So that the lock lever of a drone's folding arm can't spring open, a small catch in its end must hook a fixed lip on the arm tube and let go when a finger presses it toward the tube. Taking the catch's 4 mm pivot pin as datum, with x toward the lever's free end and y toward the tube, the lip's edge is at x −2, its holding face at y 8.8 and the tube at y 12; the lever's channel is 11 mm wide and ends at x 20, its floor, on which the catch stops both ways, rises from y −5.3 at x −5 to y −2.9 at x 20, and a 5.5 mm spring stands at x −10.5, from y −4.8 to 6.5. A 6 × 3 mm magnet must face a switch in the tube at x −10.5. It works in vibration, grit and spray; 8,000 a year.

Hook, spring seat, magnet pocket and finger tab make one small moulding in PA6-GF30, which needs no coating in spray.

The toe reaches 2 mm behind the lip with 0.3 mm of play. The lip bears on it up to 2 mm to the spring's side of the pin, so a pull on the lever turns the hook further in instead of out.

The tab ends 52 mm from the pin and the spring acts at 10.5 mm, so the finger needs only a fifth of the spring's force. It is 16 mm wide where it stands clear of the lever; the body is 10.4 mm, to swing freely in the channel.

The magnet's pocket opens at the end of the tail, 0.9 mm from the tube. Side pockets thin the arm beyond the pin.

The part in build123d (millimetres):

```python
"""Lever tip. The safety catch. The origin is the lever's own pivot, so the catch's pin stands at x 98, y 10. Its toe hooks behind the lip of the keeper on the tube; at rest its arm lies on the lever's floor, and pressed, its heel does."""

import math
from build123d import *

DRAFT = 1
GLUE_GAP = 0.15  # on the diameter
CROSS_AT = (66, 11.5)  # the lever's cross pin, where its back bends
LEVER_R = 12
LEVER_L = 118
LEVER_TAB = 150
TIP_AT, TIP_PIN_D, CATCH_SWING, CATCH_W = (98, 10), 4, 18, 10.4
KEEPER_TOP = 18.8
KEEPER_LIP = (96, 16.4)
CATCH_BITE, CATCH_PLAY, CATCH_TAIL = 2, 0.3, 21.1
SPRING_AT = (87.5, 5.2)
SPRING_L = 11.3
SPRING_PIP = 3.6
MAGNET_D = 6
MAGNET_T = 3


def sin(degrees):
    return math.sin(math.radians(degrees))


def cos(degrees):
    return math.cos(math.radians(degrees))


def tan(degrees):
    return math.tan(math.radians(degrees))


def turned(point, degrees):
    return (point[0] * cos(degrees) - point[1] * sin(degrees), point[0] * sin(degrees) + point[1] * cos(degrees))


def anticlockwise(points):
    twice_area = sum(a[0] * b[1] - b[0] * a[1] for a, b in zip(points, [*points[1:], points[0]]))
    return list(points) if twice_area > 0 else list(points)[::-1]


def inset(points, by):
    """The polygon with every side moved inward."""
    points, out = anticlockwise(points), []
    for a, b, c in zip([points[-1], *points], points, [*points[1:], points[0]]):
        p, q = (Vector(*b) - Vector(*a)).normalized(), (Vector(*c) - Vector(*b)).normalized()
        shift = Vector(-p.Y - q.Y, p.X + q.X) * (by / (1 + p.dot(q)))
        out.append((b[0] + shift.X, b[1] + shift.Y))
    return out


def outline(points, radius=0):
    """A polygon as a face, its corners rounded."""
    face = Face(Wire.make_polygon([(*p, 0) for p in anticlockwise(points)]))
    return face.fillet_2d(radius, face.vertices()) if radius else face


def drafted(face, height, draft):
    """A prism on a face of the xy plane, which narrows by the draft toward that height."""
    foot, by = face.outer_wire(), abs(height) * tan(draft)
    if not draft:
        return Solid.extrude(face, (0, 0, height))
    if foot.edges().filter_by(GeomType.LINE, reverse=True):
        return Solid.make_loft([foot, Pos(0, 0, height) * foot.offset_2d(-by, Kind.INTERSECTION)], ruled=True)
    points = anticlockwise([tuple(edge @ 0)[:2] for edge in foot.order_edges()])
    return Solid.make_loft([Wire.make_polygon([(*p, z) for p in ring]) for ring, z in ((points, 0), (inset(points, by), height))], ruled=True)


def pad(profile, start, end, draft=0.0, plane=Plane.XY, mode=Mode.ADD):
    """Extrudes a profile from start to end along the plane's normal; with draft it narrows on the way."""
    add([plane.offset(start) * drafted(face, end - start, draft) for face in profile.faces()], mode=mode)


def pocket(profile, start, end, draft=0.0, plane=Plane.XY):
    pad(profile, start, end, draft, plane, Mode.SUBTRACT)


def parted(profile, low, parting, high, draft=DRAFT, plane=Plane.XY):
    """A pad that is widest at the mould's parting line."""
    pad(profile, parting, high, draft, plane)
    pad(profile, parting, low, draft, plane)


def bore(d, start, end, mode=Mode.SUBTRACT, d_end=None):
    """A round hole, or with Mode.ADD a boss, between two points."""
    axis = Vector(end) - Vector(start)
    plane = Plane(start, z_dir=axis)
    add(Solid.make_cone(d / 2, d_end / 2, axis.length, plane) if d_end else Solid.make_cylinder(d / 2, axis.length, plane), mode=mode)


LEVER_OUTER = [(0, -LEVER_R), (CROSS_AT[0], -0.5), (LEVER_L, 4.5)]
LEVER_BACK = 2.6


def lever_floor(x):
    """A point on the floor of the lever's channel, beyond the cross pin."""
    (x0, y0), (x1, y1) = LEVER_OUTER[1:]
    return (x, y0 + LEVER_BACK + (y1 - y0) * (x - x0) / (x1 - x0))


(pin_x, pin_y), (spring_x, seat), lip = TIP_AT, SPRING_AT, KEEPER_LIP[0]
heel = Vector(*turned(tuple(Vector(*lever_floor(93)) - Vector(*TIP_AT)), -CATCH_SWING)) + Vector(*TIP_AT)
hook, tail, shank = KEEPER_TOP + CATCH_PLAY, seat + SPRING_L, lip - 0.7
arm = [(heel.X, heel.Y), (pin_x - 2, pin_y - 4.2), (pin_x + 2, pin_y - 4.1), lever_floor(LEVER_L - 3), lever_floor(LEVER_L + 1), (LEVER_L + 3, 4), (LEVER_L + 7, 4), (LEVER_L + 7, 7), (LEVER_L, 10.5), (pin_x + 2, pin_y + 4.2)]
toe = [(shank, pin_y + 4.6), (shank, hook), (lip + CATCH_BITE, hook), (lip + CATCH_BITE, hook + 0.6), (lip - 0.2, CATCH_TAIL), (spring_x - 4.5, CATCH_TAIL), (spring_x - 4.5, tail), (spring_x + 3.6, tail)]
with BuildPart() as tip:
    parted(outline([*arm, *toe]), -CATCH_W / 2, 0, CATCH_W / 2)
    parted(outline([(LEVER_L + 2.5, 3.5), (LEVER_TAB, 0.5), (LEVER_TAB, 4.7), (LEVER_L + 2.5, 8)], 1.8), -8, 0, 8)
    bore(SPRING_PIP, (spring_x, tail + 0.5, 0), (spring_x, tail - 2, 0), Mode.ADD, SPRING_PIP - 0.6)
    bore(MAGNET_D + GLUE_GAP, (spring_x, CATCH_TAIL, 0), (spring_x, CATCH_TAIL - MAGNET_T, 0))
    bore(TIP_PIN_D + 0.2, (*TIP_AT, -CATCH_W), (*TIP_AT, CATCH_W))
    for side in (1, -1):
        pocket(outline([(pin_x + 4, pin_y - 2.2), (pin_x + 12, pin_y - 1.8), (pin_x + 12, pin_y + 0.4), (pin_x + 4, pin_y + 2)], 0.6), side * CATCH_W / 2, side * 1.2, DRAFT)

result = tip.part
```
